- Five of these hold the top deck of a small quadcopter 20 mm above the middle deck; with 3,000 frames a year that makes 15,000.
- Both decks are 1.5 mm sheet with 2.7 mm holes.
- An M2.5 x 6 button-head screw, head 4.7 mm across, comes through each deck into the post's end.
- The decks carry a battery and a camera that press down with 9.4 N together in a hard climb. Crashes add knocks from the side.
- Two of the posts stand next to an upright plate whose edge is 3.5 mm from the post's axis.
- The posts are seen from outside, and every gram counts.

A round post with a thread in each end is a turned part: 6061-T6 bar, drilled through once, tapped M2.5 from both ends and anodised red.

The length is the 20 mm gap. A screw passes 1.5 mm of deck and enters 4.5 mm, so threads 6.5 mm deep leave 2 mm to spare.

The ends are collars of 5.2 mm, a little wider than the screw heads, so the deck is gripped between two rings of like size. That leaves 0.9 mm to the plate beside the front posts. Between the collars the post narrows to 4.1 mm, which still leaves 0.8 mm of wall round the thread. The waist saves 8 mm² x 14 mm x 2.7 g/cm³ = 0.3 g a post. Short cones join waist and collars. Each mouth is countersunk, so the post starts easily on a screw that already stands up through the deck.

The part in CadQuery (millimetres):

```python
"""Long standoff."""

import cadquery as cq

LONG_L = 20
LONG_POST = dict(length=LONG_L, collar_d=5.2, waist_d=4.1, collar_l=2, cone_l=1, thread=2.5, pitch=0.45, tapped=6.5)
POST_CHAMFER = 0.2


def post_contour(length, collar_d, waist_d, collar_l, cone_l, **_):
    """(radius, z) along a standoff's outside, from its foot."""
    half = [(collar_d / 2 - POST_CHAMFER, 0), (collar_d / 2, POST_CHAMFER), (collar_d / 2, collar_l), (waist_d / 2, collar_l + cone_l)]
    return half + [(r, length - z) for r, z in half[::-1]]


post = LONG_POST

length, thread = post["length"], post["thread"]
spool = (
    cq.Workplane("XZ")
    .polyline([(0, 0), *post_contour(**post), (0, length)])
    .close()
    .revolve(360, (0, 0, 0), (0, 1, 0))
    .faces(">Z")
    .workplane()
    .hole(thread - post["pitch"])
)
for end in (">Z", "<Z"):
    spool = spool.faces(end).workplane().cskHole(thread, thread + 2 * POST_CHAMFER, 90, post["tapped"])

result = spool
```
